- Job: let a robot's base axis turn slightly more than 360° before it is stopped. A bolt on the turning column pushes this piece along a fixed rod into a spring.
- Rod: 30 h6, horizontal. All heights are from its axis.
- Bolt: hexagon 36 mm across flats, on a 246 mm radius. The rod lies 252 mm from the turning axis. The head's underside is at +35 mm, and the column above it at +50 mm.
- Springs: 65 mm outside diameter, on the rod, with 158 mm between their free ends.
- The bolt must get 22 mm past mid travel, either way, before a spring is touched.
- A fixed wall runs along the rod, 33.5 mm from its axis, for 69 mm either side of mid travel. A shelf lies at -45 mm, along the whole rod.
- Load: 1,450 J, absorbed in 40 mm or more. Allow twice the mean force.
- Welding dust, no regular greasing. 400 a year.

The mean force is at most 1,450 J / 0.04 m = 36 kN, so I design for 72 kN. That calls for steel. I mill the piece from a C45 block and blacken it.

The body is 64 mm wide, which backs nearly the whole spring and leaves 1.5 mm to the wall. The wall keeps the slider from turning on its rod, but only until the spring is compressed by 27 mm. In the last 13 mm the flat between its chamfers is past the wall's end, where the slider could turn and catch on its way back. So the body reaches down to -43.5 mm, 1.5 mm over the shelf, which keeps it upright all the way. Three edges of its wall side have 3 mm chamfers: the lowest clears the cast corner, and the two upright ones lead the body back in. Its top, at +32 mm, passes 3 mm under the bolt.

Only a finger rises into the bolt's path. It ends at +47 mm, so it overlaps the head by 12 mm and clears the column by 3 mm. It is 30 mm thick and 64 mm wide. At full load the bolt has swung about 15° past the middle, so a corner of its head bears on the finger, not a flat. With the force 9 mm above the root and spread over about 18 mm of the width, the finger bends at 72,000 × 9 / (18 × 30² / 6) = 240 MPa. C45 of this size yields at 300 to 370 MPa. A finger 20 mm thick would be too weak: it would bend at 540 MPa.

The body is 40 mm long, bored 30.05 mm to slide. That leaves 59 mm of travel each way, and the bolt gets about 25 mm past the middle, 3 mm more than it must.

The model, in CadQuery:

```python
"""Stop slider."""

import cadquery as cq

STOP_ROD_D = 30
SLIDER_LENGTH, SLIDER_WIDTH, SLIDER_FINGER, SLIDER_TOP = 40, 64, 30, 47
SLIDER_FOOT, SLIDER_CHAMFER = -43.5, 3  # the shelf, 1.5 lower, keeps the slider upright

slider = (
    cq.Workplane("XY")
    .workplane(offset=SLIDER_FOOT)
    .rect(SLIDER_LENGTH, SLIDER_WIDTH)
    .extrude(SLIDER_WIDTH / 2 - SLIDER_FOOT)
    # The wall is on the -y side: chamfer that side's lowest edge and its two upright ones
    .faces("<Y")
    .edges("|Z or <Z")
    .chamfer(SLIDER_CHAMFER)
)
finger = cq.Workplane("XY").rect(SLIDER_FINGER, SLIDER_WIDTH).extrude(SLIDER_TOP)
rod = cq.Workplane("YZ").circle((STOP_ROD_D + 0.05) / 2).extrude(SLIDER_LENGTH, both=True)

result = slider.union(finger).cut(rod)
```
